The part cools a closed 2 hp motor by drawing air through a hood at the rear and sending it forward along the shell.

Datum: the shaft's shoulder, 19.5 mm across, with distances rearward.

- Shaft seat: 15.98 mm, with a flat 7.0 mm from the axis along its whole length. It ends at 24. A retaining clip's face stands at 20.2.
- The motor's end wall is 2 mm in front of the shoulder. The heads of four bolts on it reach 1.5 mm behind the shoulder, from radius 72 outward.
- Hood: 180.8 mm inside, rear wall at 27. Its air slots lie between radius 17 and 61.
- Speed is 1,750 rpm. Electricians sometimes swap two phases, and cooling must not depend on it.
- The seat gets warm for months on end, and the part must neither work loose nor rattle.
- 3,000 a year, at low cost.

Rotation either way rules out curved blades, so nine straight radial ones stand on a disc 132 mm across. They rise 14 mm behind it, toward the slots, and drop to low ribs near the hub, which leaves the air a way in.

Disc, blades and hub come from one moulding in glass-filled polypropylene. The blades are 1.9 mm thick and the disc 2.4, with drafted sides that leave the mould easily.

Plastic creeps when warm, so a press fit alone would loosen. The bore is 0.08 mm tight on the shaft and follows its flat, which drives it. Three slits of 1.8 mm also divide the hub's rear end, and a spring band round it keeps closing it on the shaft.

The hub is 20 mm long and leaves 0.2 mm before the clip. The bore is broached after moulding, since draft would leave it tight at one end only. A 16.5 mm mouth leads the shaft in.

The model, in build123d:

```python
"""Fan. The bore's mouth is drilled round, which takes the gate out and leads the shaft in; a broach then sizes the bore straight."""

from functools import cache
from build123d import *

FAN_D = 132
FAN_T = 2.4
FAN_HUB_L = 20
FAN_BLADES = 9
FAN_BORE = 16
FAN_FLAT = 7
FAN_HUB_WALL = 2.4
FAN_BLADE = (1.9, 15)
FAN_BLADE_ROOT = 24
FAN_FILLET = 1.1
FAN_MOUTH = (16.5, 1.5)
FAN_SEAT_D, FAN_TIGHT, FAN_STOCK, FAN_SLITS, FAN_SLIT = FAN_BORE - 0.02, 0.08, 0.1, 3, (1.8, 12.5)
FAN_HUB_R, FAN_HUB_TAPER = FAN_BORE / 2 + FAN_HUB_WALL, 0.1


def across(x, way=1):
    """The plane square to the shaft at x; its own x points up."""
    return Plane((x, 0, 0), x_dir=(0, 0, 1), z_dir=(way, 0, 0))


def outline(points, plane=Plane.XY):
    """A closed sketch through (u, v) corners; a third number rounds that corner."""
    with BuildSketch(plane) as sketch:
        Polygon(*[p[:2] for p in points], align=None)
        for u, v, radius in (p for p in points if len(p) == 3):
            fillet(sketch.vertices().sort_by_distance((u, v, 0))[0], radius)
    return sketch.sketch


def blend(casting, shape, radius):
    """Adds shape to the moulding that is being built, with a fillet round its root."""
    add(shape)
    fillet(casting.edges(Select.NEW), radius)


def pad(length, width, height, draft, corner=0, edge=0):
    """A blade, or the room of a slit, that stands on z = 0 and narrows by the draft, with rounded corners and top edges."""
    with BuildPart() as block:
        with BuildSketch():
            Rectangle(length, width)
        extrude(amount=height, taper=draft)
        if corner:
            fillet([e for e in block.edges() if e.bounding_box().size.Z > height / 2], corner)
        if edge:
            fillet(block.faces().sort_by(Axis.Z)[-1].edges(), edge)
    return block.part


def drilled(d, depth):
    """A blind hole down -Z, with the drill's point."""
    with BuildPart() as hole:
        revolve(outline([(0, 0), (d / 2, 0), (d / 2, -depth), (0, -depth - 0.3 * d)], Plane.XZ), Axis.Z)
    return hole.part


def fan_bore(stock=0):
    """It is tight on the shaft and on the flat that drives it."""
    with BuildSketch() as bore:
        Circle((FAN_SEAT_D - FAN_TIGHT) / 2 - stock)
        split(bisect_by=Plane.YZ.offset(FAN_FLAT - FAN_TIGHT / 2 - stock), keep=Keep.BOTTOM)
    return across(-FAN_HUB_L) * bore.sketch


@cache
def fan_moulding():
    """x = 0 bears on the shaft's shoulder, and the rear is toward -X. The bore is moulded small, with draft."""
    hub, rim = FAN_HUB_R, FAN_D / 2
    (thickness, height), root = FAN_BLADE, FAN_BLADE_ROOT
    with BuildPart() as blade:    # tall toward the rim, and a low rib from there to the hub
        add(Pos((hub - 1 + rim - 2) / 2, 0) * pad(rim - 1 - hub, thickness, height, 1))
        extrude(outline([(hub - 2, 5), (root - 4, 5, 3), (root, height + 1), (hub - 2, height + 1)], Plane.XZ), thickness, both=True, mode=Mode.SUBTRACT)
    with BuildPart() as fan:
        revolve(outline([(0, 0), (0, rim), (-FAN_T, rim - 0.05), (-FAN_T, hub + FAN_HUB_TAPER, 1.3), (-FAN_HUB_L, hub - FAN_HUB_TAPER),
                         (-FAN_HUB_L, 0)]), Axis.X)
        for place in PolarLocations(0, FAN_BLADES, 180 / FAN_BLADES):
            blend(fan, across(1 - FAN_T, -1) * (place * blade.part), FAN_FILLET)
        extrude(fan_bore(FAN_STOCK), FAN_HUB_L, taper=0.6, mode=Mode.SUBTRACT)
        with Locations(across(-FAN_HUB_L)), PolarLocations(FAN_BORE / 2 + FAN_HUB_WALL / 2, FAN_SLITS, 180 / FAN_SLITS):
            add(pad(2 * FAN_HUB_WALL, *FAN_SLIT, 1, edge=0.5), mode=Mode.SUBTRACT)
    return fan.part


with BuildPart() as fan:
    add(fan_moulding())
    with Locations(across(0)):
        add(drilled(*FAN_MOUTH), mode=Mode.SUBTRACT)
    extrude(fan_bore(), FAN_HUB_L, mode=Mode.SUBTRACT)

result = fan.part
```
